One edge of a robot's soft cover ends in mid-air above a machined deck and needs a firm point to screw to. The cover's M5 shoulder screw comes in level, 46 mm above the deck, with 7 mm of thread, and seats on an upright plane. Behind that plane the deck has two M5 threads, 23 and 35 mm away, in line with the screw. Someone leaning on the cover can push the point back with 150 N. It is dry under the cover. We need 400 a year.

The job is an angle: two holes down, one thread up. A laser-cut S355 strip with one bend does it without welding, and zinc plating protects it.

The strip is 20 wide and 5 thick. That thickness gives six turns of M5 directly in the steel, so no nut is needed behind the cover.

A push of 150 N at 46 mm is 6.9 N m. At the first foot hole, where 14.5 mm of width remains, the stress is 6,900 / (14.5×5²/6) ≈ 114 MPa, a third of the yield strength.

The inside bend radius is 7.5, one and a half times the thickness. The bend ends 12.5 mm from the upright's face, so the first screw head lies on flat metal. The second screw stops the bracket turning. The upright ends 9 mm above the thread, and the free corners are rounded to 4.

The part in build123d (millimetres):

```python
"""Cover bracket."""

import math
from dataclasses import dataclass
from types import SimpleNamespace as Sizes
from build123d import *

LEAD_IN = 0.5
SEAL_LEAD = Sizes(angle=20, long=3)  # ISO 3601-2 and DIN 3760: the slope over which an O-ring or a lip goes on; its length in a sealed seat
PITCH = {3: 0.5, 4: 0.7, 5: 0.8, 6: 1, 8: 1.25, 10: 1.5, 12: 1.75, 16: 2, 20: 2.5}
CLEAR = {3: 3.4, 4: 4.5, 5: 5.5, 6: 6.6, 8: 9, 10: 11, 12: 13.5, 16: 17.5, 20: 22}
WAY = {"+X": (1, 0, 0), "-X": (-1, 0, 0), "+Y": (0, 1, 0), "-Y": (0, -1, 0), "+Z": (0, 0, 1), "-Z": (0, 0, -1)}
CENTRE = [(0, 0)]


@dataclass(frozen=True)
class Cut:
    """A machined feature, sunk into the face that looks along "up" at "level". Spots are the two other coordinates.
    Kinds: face, field (size is width and height); spot, pocket, seat, flat, drill, ream, tap, tap through (size is the diameter).
    A sealed seat has the long lead-in of an O-ring; a slanted feature is given in a frame of its own."""

    name: str
    kind: str
    up: str
    level: float
    spots: list
    size: object
    depth: float
    sealed: bool = False
    frame: Location = None

    @property
    def floor(self):
        return self.level - sign(self.up) * self.depth

    @property
    def places(self):
        return [(self.frame or Location()) * facing(self.up, self.level, spot) for spot in self.spots]


def sign(up):
    return 1 if up[0] == "+" else -1


def point(up, level, spot):
    xyz = list(spot)
    xyz.insert("XYZ".index(up[-1]), level)
    return tuple(xyz)


def facing(up, level, spot=(0, 0), spin=0):
    """The place of a part that stands on a face, its z along up."""
    return Plane(point(up, level, spot), x_dir=WAY["+Y" if up[1] == "X" else "+X"], z_dir=WAY[up]).location * Rot(0, 0, spin)


STRIP = Sizes(t=5, wide=20, r=7.5, end=7, holes=(23, 35), corner=4)
CAP_BRACKET = 177
COVER_BRACKET = 55
FOOT_HOLES, REAR_FOOT_HOLES = [[(u + more, 0) for u in STRIP.holes] for more in (0, 42)]
CAP_BRACKET_THREAD, COVER_BRACKET_THREAD = [Cut("cover screw", "tap through", "-X", 0, [(0, high - 9)], 5, STRIP.t) for high in (CAP_BRACKET, COVER_BRACKET)]


def level_plane(axis, level):
    """A plane across an axis, whose sketch coordinates are the two other axes."""
    return {"X": Plane.YZ.offset(level), "Y": Plane.XZ.offset(-level), "Z": Plane.XY.offset(level)}[axis[-1]]


def rod(axis, spots, d, a, b, mode=Mode.ADD):
    with Locations(*[facing("+" + axis[-1], (a + b) / 2, s) for s in spots]):
        Cylinder(d / 2, abs(b - a), mode=mode)


def oblong(axis, level, size, spots=CENTRE, r=0):
    with BuildSketch(level_plane(axis, level)) as outline:
        with Locations(*spots):
            RectangleRounded(*size, r) if r else Rectangle(*size)
    return outline.sketch


def core_depth(cut):
    """How deep the drill goes for a blind thread or a reamed hole."""
    return cut.depth + (2.5 * PITCH[cut.size] if cut.kind == "tap" else 1.5)


def core_size(cut):
    return round(20 * (cut.size - (0.2 if cut.kind == "ream" else PITCH[cut.size]))) / 20


FIELD_CORNER, SEAL_SLOPE = 11, math.tan(math.radians(SEAL_LEAD.angle))


def sink(*cuts):
    for cut in cuts:
        if cut.kind in ("face", "field"):
            extrude(oblong(cut.up, cut.floor, cut.size, cut.spots, FIELD_CORNER * (cut.kind == "field")), amount=cut.depth + 0.5, dir=WAY[cut.up], mode=Mode.SUBTRACT)
            continue
        rod(cut.up, cut.spots, cut.size, cut.level + sign(cut.up) * 0.5 * (cut.kind in ("spot", "flat")), cut.floor, Mode.SUBTRACT)
        if cut.kind in ("tap", "ream"):
            rod(cut.up, cut.spots, core_size(cut), cut.floor, cut.level - sign(cut.up) * core_depth(cut), Mode.SUBTRACT)
        if cut.kind == "seat":
            wide, long = (SEAL_LEAD.long * SEAL_SLOPE, SEAL_LEAD.long) if cut.sealed else (LEAD_IN, LEAD_IN)
            with Locations(*[facing(cut.up, cut.level - sign(cut.up) * long / 2, s) for s in cut.spots]):
                Cone(cut.size / 2, cut.size / 2 + wide, long, mode=Mode.SUBTRACT)


def rounded_outline(corners, plane, inset=0):
    """A polygon of (u, v, radius) corners, drawn in by inset."""
    with BuildSketch(plane) as outline:
        with BuildLine():
            Polyline(*[c[:2] for c in corners], close=True)
        make_face()
        for u, v, r in corners:
            if r:
                fillet(outline.vertices().sort_by_distance((u, v, 0))[0], r)
        if inset:
            offset(amount=-inset)
    return outline.sketch


def angle_bracket(high, holes=FOOT_HOLES):
    """A strip bent up at x = 0; its foot points along +x."""
    s, foot = STRIP, holes[-1][0] + STRIP.end
    with BuildPart() as bracket:
        extrude(rounded_outline([(0, 0, s.r + s.t), (foot, 0, 0), (foot, s.t, 0), (s.t, s.t, s.r), (s.t, high, 0), (0, high, 0)], Plane.XZ), amount=s.wide / 2, both=True)
        fillet(bracket.edges().filter_by(Axis.X).group_by(Axis.Z)[-1] + bracket.edges().filter_by(Axis.Z).group_by(Axis.X)[-1], s.corner)
        rod("Z", holes, CLEAR[5], 0, s.t, Mode.SUBTRACT)
    return bracket.part


with BuildPart() as bracket:
    add(angle_bracket(COVER_BRACKET))
    sink(COVER_BRACKET_THREAD)

result = bracket.part
```
